A rover's battery ends in two thin steel plates, each welded to ten cells. From each plate the current must get out through the pack's lid. Two pieces a year. Datum: the plate's centre, x along it, z up from its surface.

- Plate: 96 x 36.6 mm, 0.3 mm thick, with four 8 mm holes on its centre line, at x = ±9.9 and ±29.7. Its cells stand in two rows of five, 19.8 mm apart. The part is joined to the plate before the cells are welded on, and the weld spots at their centres must stay free.
- Lid: its underside is at z = 0.5, and it is 3 mm thick. From x = -41 to 38 a recess 12.6 mm wide, up to z = 1.8, leaves room for the part; a slot of the same width goes right through from x = 34.7 to 38.2.
- Cable: a ring lug for M5, 11 mm wide, standing upright against the part's face at x = 36.5, with its hole at z = 14. A nut sits in the lid behind it.
- Current: 36 A steady, 80 A peak.

A 0.3 mm steel plate cannot carry 80 A along its length, so a copper bar runs down its middle and collects from all five pairs of cells. At 12 x 1.5 mm it has 18 mm²: 2 A/mm² steady, 4.4 at the peak.

The width comes from the welds. Between two rows 19.8 mm apart, 12 mm leaves 3.9 mm to each line of cell centres. The flat part is 75 mm long up to the bend, and is soldered to the plate.

One end is bent up to 21 mm, through the lid, with a 1.5 mm inside radius, equal to its thickness. That makes the terminal out of the same strip and saves a joint in the main current. Its 5.5 mm hole sits at z = 14, where the lug bolts flat against the face.

The blank is cut by laser and bent once.

CAD program (CadQuery, mm):

```python
"""Bus bar. Soldered to a terminal plate before that is welded to its cells."""

import cadquery as cq

CLEARANCE = {3: 3.4, 4: 4.5, 5: 5.5, 6: 6.6}
BAR_W, BAR_T, BAR_START, BAR_END, BAR_BOLT, BAR_TOP = 12, 1.5, -40, 38, 14, 21  # a copper bar on each terminal plate, with its end bent up through the lid

bar = (
    cq.Workplane("XZ")
    .moveTo(BAR_START, 0)
    .lineTo(BAR_END - 2 * BAR_T, 0)
    .tangentArcPoint((BAR_END, 2 * BAR_T), relative=False)
    .lineTo(BAR_END, BAR_TOP)
    .lineTo(BAR_END - BAR_T, BAR_TOP)
    .lineTo(BAR_END - BAR_T, 2 * BAR_T)
    .tangentArcPoint((BAR_END - 2 * BAR_T, BAR_T), relative=False)
    .lineTo(BAR_START, BAR_T)
    .close()
    .extrude(BAR_W / 2, both=True)
)
bar = bar.cut(
    cq.Workplane("YZ", origin=(BAR_END - BAR_T, 0, BAR_BOLT))
    .circle(CLEARANCE[5] / 2)
    .extrude(BAR_T)
)

result = bar
```
